At the end of a small robot arm a hobby-type servo, hanging shaft down, turns a suction tool. The servo's output must not carry the load's weight, so a part is needed between servo horn, tool shaft and a ball bearing. Make 400 a year.

All heights are from the top of the bearing's inner ring, on one vertical axis:
- Bearing: 6 mm bore, inner ring 8.3 mm across; its flange lies level with the ring and its shield 0.3 mm lower, and neither may be touched.
- Tool shaft: 6 mm, comes up through the bearing to 6.4 mm. A 2 mm spring pin, 10 mm long, crosses it at 2.9 mm.
- Horn: 20 mm across, underside at 7.9 mm, four M2 threads on a 16 mm circle, screwed from below. A 6 mm pilot reaches 1 mm down from it. The horn slides freely on the servo's spline, with 0.5 mm of room above it and no centre screw.

The tool and its 1 kg load hang from this part. Stall torque is 1.5 N m.

The load path comes first: tool shaft, cross pin, this part, inner ring. The part therefore stands on the ring with a nose 8 mm across and 0.5 mm high, which keeps the wider hub off the shield.

The hub is 11 mm across, a compromise. The pin needs wall: the 2 mm that it reaches into each wall have their middles 8 mm apart, so at stall it pushes with 1.5 / 0.008 = 188 N on each side, which gives about 47 MPa. But the heads of the M2 screws, 3.8 mm wide on the 16 mm circle, come within 6.1 mm of the axis, so the hub can't grow much. The 10 mm pin also stays inside it.

On top is a 20 mm flange, 2.5 mm thick, with four 2.4 mm holes. One 6 mm bore runs right through; the shaft fills it from below and the horn's pilot centres in its top.

In 7075 it is light and hard enough for the pin. Hub and bore are turned in one chucking, so they run true; the five cross and screw holes follow, then black anodising.

The part in CadQuery (millimetres):

```python
"""Horn coupling. Screwed under the servo's horn; it stands on the bearing's inner ring and carries the tool.

The part's z = 0 is the top of the inner ring. HORN_Z, TOOL_PIN_Z and SERVO_FRAME_FLOOR count from a zero that lies COUPLING_Z = 2.1 lower.
"""

import cadquery as cq

CLEAR = {2: 2.4, 2.5: 2.9, 3: 3.4, 4: 4.5, 5: 5.5, 6: 6.6}  # clearance holes, ISO 273
LEAD = 0.3  # lead-in of seats, spigots and shaft ends
PIN_D = 6
FLANGE_T = 1.1
SPACER_D = 8
SPACER_T = 0.5
SPACER_LEAD = SPACER_T / 4
SERVO_FRAME_FLOOR = 1
HORN_Z = 10
HORN_D = 20
HORN_SCREWS = (16, 4, 45)  # circle diameter, count, first angle
COUPLING_Z = SERVO_FRAME_FLOOR + FLANGE_T
COUPLING_T, COUPLING_HUB = 2.5, 11
TOOL_PIN_D = 2
TOOL_PIN_Z = 5

height = HORN_Z - COUPLING_Z
flange_z = height - COUPLING_T

# The half section, with a chamfer on each outer corner and at both ends of the bore
section = [
    (PIN_D / 2 + LEAD, 0),
    (SPACER_D / 2 - SPACER_LEAD, 0),
    (SPACER_D / 2, SPACER_LEAD),
    (SPACER_D / 2, SPACER_T),
    (COUPLING_HUB / 2 - LEAD, SPACER_T),
    (COUPLING_HUB / 2, SPACER_T + LEAD),
    (COUPLING_HUB / 2, flange_z),
    (HORN_D / 2 - LEAD, flange_z),
    (HORN_D / 2, flange_z + LEAD),
    (HORN_D / 2, height - LEAD),
    (HORN_D / 2 - LEAD, height),
    (PIN_D / 2 + LEAD, height),
    (PIN_D / 2, height - LEAD),
    (PIN_D / 2, LEAD),
]

screw_circle, screw_count, first_angle = HORN_SCREWS
tool_pin = (
    cq.Workplane("YZ", origin=(0, 0, TOOL_PIN_Z - COUPLING_Z))
    .circle(TOOL_PIN_D / 2)
    .extrude(COUPLING_HUB / 2, both=True)
)

coupling = (
    cq.Workplane("XZ")
    .polyline(section)
    .close()
    .revolve(360, (0, 0, 0), (0, 1, 0))
    .faces(">Z")
    .workplane(origin=(0, 0, height))
    .polarArray(screw_circle / 2, first_angle, 360, screw_count)
    .hole(CLEAR[2], COUPLING_T)
    .cut(tool_pin)
)

result = coupling
```
